Two uprights of a large 3D printer need joining at the top, and the same part carries the spool. Measure from the machine's middle and the uprights' top faces.

The uprights are 530 mm apart between centres, each 40 mm wide and 20 mm deep. Each has two M5 threads in its top, 10 mm either side of its centre. A flat plate, 3 mm thick, lies on each upright's outer side and on your part's end, and is fixed there by an M5 x 10 screw 10 mm above the upright's top.

On top, M4 screws hold the spool holder at 24 and 46 mm left of the middle, and a lead screw's bearing holder over each upright, set in place at assembly. The spool's arm hooks round the back and underneath and fits 20 x 20 mm.

The spool weighs 1.1 kg and hangs 83 mm behind the centreline. Indoors; 3,000 a year.

The bearing holders are set in place at assembly, so the top needs a slot rather than fixed threads. That makes the bar an extruded 6063-T6 profile of 20 x 20 mm, with slots on top, below and behind, and a plain closed front.

It is 570 mm long: 530 plus half an upright at each end. Its ends are then flush with the uprights' outer sides, and the side plates lie flat on both.

Four counterbores at ±255 and ±275 mm take the M5 screws into the uprights. They are 6.5 mm deep, just below the slot's 6.1 mm floor, so the heads bear on solid metal and end below the top face. They do block the slot, so the M4 nuts must go in first.

The central port is tapped M5 at both ends. The side plate's screw reaches 7 mm in, and the nearest upright screw starts 7.5 mm in, so they miss each other by 0.5 mm. A longer screw would hit.

The part in build123d (millimetres):

```python
"""Top bar. The origin is the bar's middle, midway between the uprights and 10 mm above their top faces; x points right, y to the rear, z up."""

import math
from functools import cache
from typing import NamedTuple
from build123d import *

PX = (1, 0, 0)
PY = (0, 1, 0)
NZ = (0, 0, -1)
SIDES = (-1, 1)
PITCH = {2: 0.4, 3: 0.5, 4: 0.7, 5: 0.8, 6: 1.0, 16: 1.5}  # metric threads
CLEAR = {2: 2.4, 3: 3.4, 4: 4.5, 5: 5.5}  # clearance holes
CELL, PORT_D, LIP_T, SLOT_DEPTH, CLOSED_T = 20, 4.2, 1.8, 6.1, 3.1
SLOT = [(4.5, 0), (3.1, 1.4), (3.1, LIP_T), (5.5, LIP_T), (5.5, 3.4), (2.8, SLOT_DEPTH)]  # half width, depth
SEAT_D, SEAT_DEPTH = 9.2, 6.5  # counterbore for M5
GROOVE = 0.6
BASE_W = 570
BASE_H = 40
SIDE_X = (BASE_W - BASE_H) / 2


class Bore(NamedTuple):
    """A drilled hole: its thread's length if it is tapped; flat: a counterbore; ream: a fit; sink: a countersink's diameter."""

    at: tuple
    along: tuple
    d: float
    depth: float
    thread: float = 0
    flat: bool = False
    ream: bool = False
    sink: float = 0


def facing(at, up, way=None):
    """A place whose z points along `up` and whose x along `way`."""
    return Plane(origin=at, z_dir=up, x_dir=way or (PY if abs(up[0]) > 0.9 else PX)).location


def outline(points, r=0.0, holes=()):
    """A polygon with corners of radius r, less round holes (d, x, y)."""
    turn = sum(a[0] * b[1] - a[1] * b[0] for a, b in zip(points, [*points[1:], points[0]]))
    with BuildSketch() as shape:
        Polygon(*(points if turn > 0 else points[::-1]), align=None)
        if r:
            fillet(shape.vertices(), r)
        for size in {d for d, _, _ in holes}:
            with Locations(*[(x, y) for d, x, y in holes if d == size]):
                Circle(size / 2, mode=Mode.SUBTRACT)
    return shape.sketch


def both_sides(half):
    return [*half, *[(-x, y) for x, y in half[::-1]]]


@cache
def drill_shape(d, depth, thread, flat, sink):
    core = (d - PITCH[d] if thread else d) / 2
    point = 0 if flat else core / math.tan(math.radians(59))
    mouth = [(sink / 2, 0), (d / 2, (sink - d) / 2)] if sink else [(d / 2, 0)]
    step = [(d / 2, thread), (core, thread)] if thread else []
    return Solid.revolve(Face(Wire.make_polygon([(r, 0, z) for r, z in [(0, 0), *mouth, *step, (core, depth), (0, depth + point)]])), 360, Axis.Z)


def drill(bores):
    add([facing(b.at, b.along) * drill_shape(b.d, b.depth, b.thread, b.flat, b.sink) for b in bores], mode=Mode.SUBTRACT)


def section(w, h, slots=(), voids=(), ports=(), grooves=()):
    """An extruded section. slots: (x, y, angle) of each mouth, which at angle 0 opens upward."""
    with BuildSketch() as shape:
        RectangleRounded(w, h, 1)
        for x, y, angle in slots:
            add(Pos(x, y) * Rot(0, 0, angle) * outline(both_sides([(u, -v) for u, v in SLOT])), mode=Mode.SUBTRACT)
        for void in voids:
            add(outline(void, 0.5), mode=Mode.SUBTRACT)
        for port in ports:
            with Locations(port):
                Circle(PORT_D / 2, mode=Mode.SUBTRACT)
        for groove in grooves:
            with Locations(groove):
                Rectangle(GROOVE, GROOVE, rotation=45, mode=Mode.SUBTRACT)
    return shape.sketch


def closed_face(x, side):
    return [(x + u, side * (CELL / 2 - v)) for u, v in both_sides([(5.5, CLOSED_T), (2.5, SLOT_DEPTH)])]


@cache
def bar_section(closed, grooves=()):
    """20 x 20 with three slots; its closed face is turned by `closed` from the top."""
    half = CELL / 2
    return Rot(0, 0, closed) * section(CELL, CELL, [(half, 0, -90), (-half, 0, 90), (0, -half, 180)], [closed_face(0, 1)], [(0, 0)], [(s * x, half) for s in SIDES for x in grooves])


SECTION_PLANE = {"X": Plane.YZ, "Y": Plane.ZX, "Z": Plane.XY}


def profile(shape, axis, length):
    extrude(SECTION_PLANE[axis] * shape, amount=length / 2, both=True)


def port_threads(axis, length, places, thread=16):
    """M5 in the screw ports of both ends."""
    plane = SECTION_PLANE[axis]
    return [Bore(tuple(plane.from_local_coords((x, y, s * length / 2))), tuple(plane.z_dir * -s), 5, thread + 3, thread) for s in SIDES for x, y in places]


def seated(at, along):
    """A counterbored hole for M5 through a 20 mm profile."""
    return [Bore(at, along, SEAT_D, SEAT_DEPTH, flat=True), Bore(at, along, CLEAR[5], CELL + 1)]


TOP_BAR_SEATS = [b for s in SIDES for u in SIDES for b in seated((s * SIDE_X + u * CELL / 2, 0, CELL / 2), NZ)]
TOP_BAR_PORTS = port_threads("X", BASE_W, [(0, 0)], 11)

with BuildPart() as bar:
    profile(bar_section(90), "X", BASE_W)
    drill(TOP_BAR_SEATS + TOP_BAR_PORTS)

result = bar.part
```
